This part carries a robot arm on a lifting column and lets its supply in. Datum: the column's top face, on the arm's turning axis.

- Column top: four M12 threads on a 190 mm square; two 8 mm pins standing 8 mm proud, 128 mm from the axis at 30° and 240°
- Arm's first joint: flange with a 155.9 mm spigot 3 mm long; twelve M6 × 20 screws through 10 mm on a 170 mm circle from 15°; a 6 mm dowel at 0°, reaching 6 mm down
- Supply socket: thread M32 × 1.5, 8 mm long, at −30°, 62 mm up, its 38 mm seat 92 mm from the axis
- Cables and hose turn from the socket up into the joint's middle; an earth wire goes down to an M6 screw on the column's top, 60 mm from the axis at −90°
- Under the foot, four M8 screw heads stand 8 mm high on the column's top, on a 68 mm circle: the foot stays open over them and the earth screw
- Load: 1,140 Nm tilting, 1,140 Nm turning, 0.8 kN weight
- Room: 270 mm square, 110 mm high
- 200 a year, painted, indoors

A hollow body with a square flange, a side opening and a rim that closes inward would waste a large block if milled. Two hundred a year suit sand casting round one core, in A356, with 1.5° of draft.

The socket's seat ends 81 mm up. A 17 mm rim for the joint's threads starts there, so the foot is 98 mm high. Below it the wall is 7 mm: 1,140 Nm bends that ring with about 8 MPa at the socket's hole.

The flange is 250 mm square and 22 mm thick at its corners. Underneath, a 236 mm round relief leaves 11 mm, so the foot bears mainly at its four bolted corners. Tilted over one corner, a bolt pulls with 1,140 / 0.269 = 4.2 kN, which bends the 11 mm part with about 45 MPa.

Underside, joint face with its pilot bore, and socket seat are milled. Two reamed holes take the pins.

CAD program (CadQuery, mm):

```python
"""Foot."""

import math
import cadquery as cq

FOOT_SIDE, FOOT_R, FOOT_T, FOOT_BOLTS, FOOT_D, FOOT_H, FOOT_WALL, FOOT_RIM = 250, 30, 22, 190, 186, 98, 7, 17
FOOT_PIN, FOOT_PIN_PCD, FOOT_PIN_ANGLES = 8, 256, (30, 240)  # a round and a diamond pin
PLUG_ANGLE = -30
PLUG_Z = 62
PLUG_SEAT = 92
PLUG_SPOT = 38
PLUG_THREAD = 32
DRAFT = 1.5
PIN_GRIP, PIN_PLAY, PIN_REACH = 0.02, 0.1, 6  # a dowel is pressed into one piece, and reaches into the other with play
EDGE = 0.5  # lead-in chamfers
SPIGOT = 3
STOCK = 2

# A face that takes twelve screws and a dowel round a pilot bore.
PORT_PILOT, PORT_PCD, PORT_SCREW, PORT_PITCH = 156, 170, 6, 1
PORT_GRIP = 10  # of the flange that is screwed to it
PORT_LENGTH = 20  # of the screws
POINT = math.tan(math.radians(20))  # of a 140 degree drill


def profile(*steps):
    """(diameter, z) corners as (radius, z); a third number chamfers that corner."""
    points, out = [cq.Vector(s[0] / 2, s[1]) for s in steps], []
    for k, step in enumerate(steps):
        here, beside = points[k], (points[k - 1], points[(k + 1) % len(points)])
        out += [here + (p - here).normalized() * step[2] for p in beside] if len(step) > 2 else [here]
    return [(p.x, p.y) for p in out]


def turned(*steps):
    """A turned piece, from the corners of its profile."""
    return cq.Workplane("XZ").polyline(profile(*steps)).close().revolve()


def drill(body, face, cutter):
    """Cuts the cutter into the body at each point of the face."""
    return body.cut(face.eachpoint(lambda loc: cutter.val().moved(loc), True))


lean = math.tan(math.radians(DRAFT))
rim = FOOT_H - FOOT_RIM
relief, hollow, throat = FOOT_SIDE - 2 * FOOT_WALL, FOOT_D - 2 * FOOT_WALL, PORT_PILOT - 2 * STOCK

# The foot as cast: drafted from its underside
part = (
    cq.Workplane("XY")
    .placeSketch(cq.Sketch().rect(FOOT_SIDE, FOOT_SIDE).vertices().fillet(FOOT_R))
    .extrude(FOOT_T, taper=DRAFT)
    .faces(">Z").edges().fillet(3)
    .union(turned((0, FOOT_T), (FOOT_D + 2 * lean * (FOOT_H - FOOT_T), FOOT_T), (FOOT_D, FOOT_H), (0, FOOT_H)))
)
part = part.edges("%CIRCLE").edges(cq.selectors.RadiusNthSelector(-1)).fillet(6)
part = part.cut(turned(
    (0, 0),
    (relief, 0),
    (relief - lean * FOOT_T, FOOT_T / 2, 3),
    (hollow + 2 * lean * (FOOT_H - FOOT_T / 2), FOOT_T / 2, 5),
    (hollow + 2 * lean * FOOT_RIM, rim, 3),
    (throat, rim, 3),
    (throat - 2 * lean * FOOT_RIM, FOOT_H),
    (0, FOOT_H),
))

# Port: pilot bore, tapped holes and dowel hole
part = part.cut(turned(
    (0, -SPIGOT - 1),
    (PORT_PILOT, -SPIGOT - 1),
    (PORT_PILOT, -EDGE),
    (PORT_PILOT + 2 * EDGE, 0),
    (0, 0),
).translate((0, 0, FOOT_H)))

port_face = cq.Workplane("XY", origin=(0, 0, FOOT_H))
core = PORT_SCREW - PORT_PITCH
depth = PORT_LENGTH - PORT_GRIP + 2
drilled = depth + 3 * PORT_PITCH
tap = turned((0, 0), (PORT_SCREW, 0), (PORT_SCREW, -depth), (core, -depth), (core, -drilled), (0, -drilled - core / 2 * POINT))
part = drill(part, port_face.polarArray(PORT_PCD / 2, 15, 360, 12), tap)

dowel = PORT_SCREW + PIN_PLAY
dowel_hole = turned((0, 0), (dowel, 0), (dowel, -PIN_REACH - 2), (0, -PIN_REACH - 2 - dowel / 2 * POINT))
part = drill(part, port_face.pushPoints([(PORT_PCD / 2, 0)]), dowel_hole)

# Plug hole
angle = math.radians(PLUG_ANGLE)
out = cq.Vector(math.cos(angle), math.sin(angle), 0)
plug_face = cq.Plane(origin=out * PLUG_SEAT + cq.Vector(0, 0, PLUG_Z), xDir=(0, 0, -1), normal=out)
part = part.cut(cq.Workplane(plug_face).circle(PLUG_SPOT / 2).extrude(10))  # spot face for the socket
part = part.cut(cq.Workplane(plug_face).circle(PLUG_THREAD / 2).extrude(-9))

# Foot bolts, M12
bolt = turned((0, 0), (26, 0), (26, -2), (13.5, -2), (13.5, -FOOT_T), (0, -FOOT_T))
part = drill(part, cq.Workplane("XY", origin=(0, 0, FOOT_T)).rarray(FOOT_BOLTS, FOOT_BOLTS, 2, 2), bolt)

# Foot pins, reamed from the underside
pin = FOOT_PIN + PIN_GRIP
pin_hole = turned((0, 0), (pin, 0), (pin, FOOT_PIN + 2), (0, FOOT_PIN + 2 + FOOT_PIN / 2 * POINT))
foot_pins = [
    (FOOT_PIN_PCD / 2 * math.cos(math.radians(a)), FOOT_PIN_PCD / 2 * math.sin(math.radians(a)))
    for a in FOOT_PIN_ANGLES
]
part = drill(part, cq.Workplane("XY").pushPoints(foot_pins), pin_hole)

result = part
```
